In a six-legged toy this link takes the motion of a small crank to the top of a leg, and also steers the leg's hip. Heights count from the floor: the 3.6 mm acetal crank pin hangs from 41.2 to 37.6 mm, over a cover at 37.4 mm and under gears that reach 7.5 mm from the crank's axis, with a throw of up to 3 mm; the leg's hinge lies 40.1 mm from the pin at 43.7 mm height, in ribs with 3.2 mm seats 5.7 to 6.9 mm to each side. An acetal hip post, 5.7 to 5.9 mm thick, passes through the link 12.2 to 18.9 mm from the pin, and a boss above it ends at 46.6 mm; the link carries 2.3 N when walking and 27 N when a child leans on the toy, and 600,000 are made a year.

The link has to slide along the post and turn it as well, so the post runs in a closed slot about 14 mm long. The slot is 6.2 mm wide at its faces and 6.0 mm at the parting line, which leaves about a quarter of a millimetre of play.

Post and crank pin are acetal. I mould the link in ABS, a different plastic, so that like doesn't rub on like there. Its pegs do turn in their own plastic, in the leg's ribs, and its eye slides, greased, on the cover, which is ABS too.

The eye must pass under the gears. It is 3.3 mm thick, from 37.7 to 41.0 mm, and stays low for 11.2 mm from the pin. The gears come within 7.5 + 3 = 10.5 mm. Beyond that the link steps up to the hinge's height, where 3 mm pegs reach 8.3 mm to each side.

With its draft, the eye's net section is about 2.9 x 3.3 mm, so 27 N gives only 2.8 MPa there. The mould parts through the pegs and steps down to the top of the eye.

The part in OpenSCAD (millimetres):

```openscad
// Upper link. Its pegs lie at the origin. The hip's post runs in its slot, so that the crank both swings the leg and turns the hip.

$fn = 96;
eps = 0.01;

DRAFT = 1.0;
PLAY = 0.2;
LEAD_IN = 0.3;
LEGS = 6;
HIP_R = 29;
KNEE_Z = 43.7;
POST_D = 6;
PEG_D = 3;
KNEE_PEG_REACH = 8.3;
LINK_W = 11;
LINK_H = 5.2;
LEG_MODULE = 0.6;
UPPER_TEETH = 23;
LOWER_TEETH = 20;
MESH_PLAY = 0.15;
SIDE_THROW = 3;
END_THROW = 2;
LEG_PIN_D = 3.6;
// an upper link's eye reaches in under the gears
LINK_L = 40.1;
EYE_D = 6.9;
EYE_LOW = 37.7;
EYE_T = 3.3;
EYE_REACH = 11.2;
// the leg drive, as one tripod hands over to the other; each crank takes the tooth nearest its angle
SUN_TURN = 36;
PIN_ANGLES = [189, -32, 212, -9, 152, 26];

function polar(r, angle) = r * [cos(angle), sin(angle)];

// The direction from a to b, in degrees.
function bearing(a, b) = atan2(b.y - a.y, b.x - a.x);

// The point ra from a and rb from b, on the left (1) or right (-1) of the line from a to b.
function meeting(a, ra, b, rb, side = 1) =
    let (d = norm(b - a))
    a + polar(ra, bearing(a, b) + side * acos((ra * ra + d * d - rb * rb) / (2 * ra * d)));

function among(k, legs) = len([for (leg = legs) if (leg == k) leg]) > 0;

MAIN_AT = [0, 0];
END_CRANK_X = LEG_MODULE * LOWER_TEETH + MESH_PLAY;
SIDE_CRANK = meeting(MAIN_AT, LEG_MODULE * UPPER_TEETH + MESH_PLAY, [END_CRANK_X, 0], END_CRANK_X);
LEG_CRANKS = [
    [END_CRANK_X, 0],
    [SIDE_CRANK.x, SIDE_CRANK.y],
    [-SIDE_CRANK.x, SIDE_CRANK.y],
    [-END_CRANK_X, 0],
    [-SIDE_CRANK.x, -SIDE_CRANK.y],
    [SIDE_CRANK.x, -SIDE_CRANK.y]
];
END_LEGS = [0, 3];
LEFT_LEGS = [4, 5];
RIGHT_LEGS = [1, 2];
RIGHT_DRIVERS = [0, 0, 3];  // by right leg, the end leg whose crank turns its own

// The turn of gear b that puts its gap on the tooth of gear a.
function meshed(a, a_teeth, a_turn, b, b_teeth) =
    let (line = bearing(a, b))
    line + 180 + ((line - a_turn) * a_teeth - 180) / b_teeth;

function crank_turn(k) =
    let (
        teeth = among(k, LEFT_LEGS) ? UPPER_TEETH : LOWER_TEETH,
        right = among(k, RIGHT_LEGS),
        driver = right ? LEG_CRANKS[RIGHT_DRIVERS[k]] : MAIN_AT,
        driver_turn = right ? crank_turn(RIGHT_DRIVERS[k]) : SUN_TURN,
        turn = meshed(driver, teeth, driver_turn, LEG_CRANKS[k], teeth)
    )
    turn + round((PIN_ANGLES[k] - turn) * teeth / 360) * 360 / teeth;

function link_end(k, shaft = 0) =
    LEG_CRANKS[k] + polar(among(k, END_LEGS) ? END_THROW : SIDE_THROW,
                          crank_turn(k) + (among(k, RIGHT_LEGS) ? shaft : -shaft));

edge = LINK_W / 2 - 2;
eye = -LINK_L;
r = (POST_D + PLAY) / 2;
spans = [for (k = [0 : LEGS - 1], shaft = [0 : 10 : 350])
    norm(link_end(k, shaft) - polar(HIP_R, 360 / LEGS * k))];
low = EYE_LOW - KNEE_Z;
step = eye + EYE_REACH;

// Circles are given as [x, y, r].
outline = [[eye, 0, EYE_D / 2], [eye + 10, -edge, 2], [3, -edge, 2], [3, edge, 2], [eye + 10, edge, 2]];
post_slot = [
    [eye + round(min(spans) * 10) / 10 - 0.4, 0, r],
    [eye + round(max(spans) * 10) / 10 + 0.4, 0, r]
];
end_slot = [[-12.2, -1.8, 1.2], [8, -2, 1.2], [8, 2, 1.2], [-12.2, 1.8, 1.2]];

// A band round the circles, widest at z = 0 and drafted up and down from there.
module body(circles, above, under) {
    hull()
        for (c = circles)
            translate([c.x, c.y, 0]) {
                cylinder(h = above, r1 = c[2], r2 = c[2] - above * tan(DRAFT));
                translate([0, 0, -under])
                    cylinder(h = under, r1 = c[2] - under * tan(DRAFT), r2 = c[2]);
            }
}

// Half a slot, at full size at z = depth and narrowing down to z = -past.
module half_slot(circles, depth, past = 0) {
    hull()
        for (c = circles)
            translate([c.x, c.y, -past])
                cylinder(h = past + depth + eps,
                         r1 = c[2] - (depth + past) * tan(DRAFT),
                         r2 = c[2] + eps * tan(DRAFT));
}

module slot(circles, above, under) {
    half_slot(circles, above);
    mirror([0, 0, 1]) half_slot(circles, under, eps);
}

// The link seen from the side, rounded about its pegs.
module side_profile() {
    polygon([
        [eye - 5, low], [step + 2, low], [step + 9, -LINK_H / 2],
        [0, -LINK_H / 2], [0, LINK_H / 2],
        [step + 0.5, LINK_H / 2], [step, low + EYE_T], [eye - 5, low + EYE_T]
    ]);
    circle(LINK_H / 2);
}

module pegs(reach) {
    rotate([90, 0, 0])
        rotate_extrude()
            polygon([
                [0, -reach], [PEG_D / 2 - LEAD_IN, -reach], [PEG_D / 2, LEAD_IN - reach],
                [PEG_D / 2, reach - LEAD_IN], [PEG_D / 2 - LEAD_IN, reach], [0, reach]
            ]);
}

// A bore from z = 0 up, with a lead-in at its top.
module led_in_bore(d, length) {
    rotate_extrude()
        polygon([
            [0, -eps], [d / 2, -eps], [d / 2, length - LEAD_IN],
            [d / 2 + LEAD_IN, length], [d / 2 + LEAD_IN, length + eps], [0, length + eps]
        ]);
}

difference() {
    intersection() {
        body(outline, LINK_H / 2, -low);
        rotate([90, 0, 0])
            linear_extrude(2 * LINK_W, center = true)
                side_profile();
    }
    slot(post_slot, LINK_H / 2, -low);
    slot(end_slot, LINK_H / 2, -low);
    translate([eye, 0, low]) led_in_bore(LEG_PIN_D + PLAY, EYE_T);
}
pegs(KNEE_PEG_REACH);
```
